In a syringe-driven toy, two plates hold a 3 ml syringe from both sides. This part closes the gap between them at the nozzle end and keeps the nozzle in the middle.

The plates are 10.5 mm wide and 2.5 thick, and their inner faces are 10.6 apart. Each has a slot on its centre line, 6.2 across the plate and 2.7 along the syringe. The nozzle is a standard slip cone, 10 long, 4.6 in diameter at its root and 4.0 at its tip. It points through your part, whose near face is 0.5 from the barrel. A hose must still go 6 mm onto the nozzle behind it.

The syringe's thrust is taken elsewhere and must not reach you. A cable tie holds the plates together. Nothing may stand out beyond their outer faces. 40,000 a year.

Thickness comes first, because it uses up nozzle. With 2.5 mm of sheet and the 0.5 mm gap, 7 mm of nozzle stands out behind, enough for the 6 mm of hose. The same thickness suits the 2.7 mm slots.

It is a laser-cut plywood piece, 10.5 × 10.6 mm, as wide as the plates and as long as the gap between them. A tab 6 wide on each side brings it to 15.6 overall, flush with the outer faces. The tabs have rounded corners to lead them in, and need no screws, since the tied plates shut them in.

The hole is 5.2 mm for a nozzle of at most 4.6. That is close enough to centre it, yet loose enough that the cone never wedges and takes thrust. Around the hole 2.65 mm of wood remains at the narrowest place.

CAD program (CadQuery, mm):

```python
"""Cradle cross piece."""

import cadquery as cq

PLY = 2.5
TAB_PLAY, TAB_R = 0.2, 0.6  # the rounded corners lead a tab into its slot
NARROW_TAB = 6
CYLINDER = dict(ml=3, ticks=30, long_every=5, bore=9, outside=10.4, length=68, flange=(12, 14, 21),
                piston=6, lips=2, rod=80.5, rib=0.7, neck=(18, 6), thumb=12.5)
CRADLE_W = 10.5
NOZZLE_HOLE = 5.2
CRADLE_Y = (CYLINDER["outside"] + TAB_PLAY) / 2

tabs = (
    cq.Workplane("XY")
    .rect(NARROW_TAB, 2 * (CRADLE_Y + PLY))
    .extrude(PLY)
    .edges("|Z")
    .fillet(TAB_R)
)

piece = (
    cq.Workplane("XY")
    .rect(CRADLE_W, 2 * CRADLE_Y)
    .extrude(PLY)
    .union(tabs)
    .faces(">Z")
    .workplane(origin=(0, 0, PLY))
    .hole(NOZZLE_HOLE)
)

result = piece
```
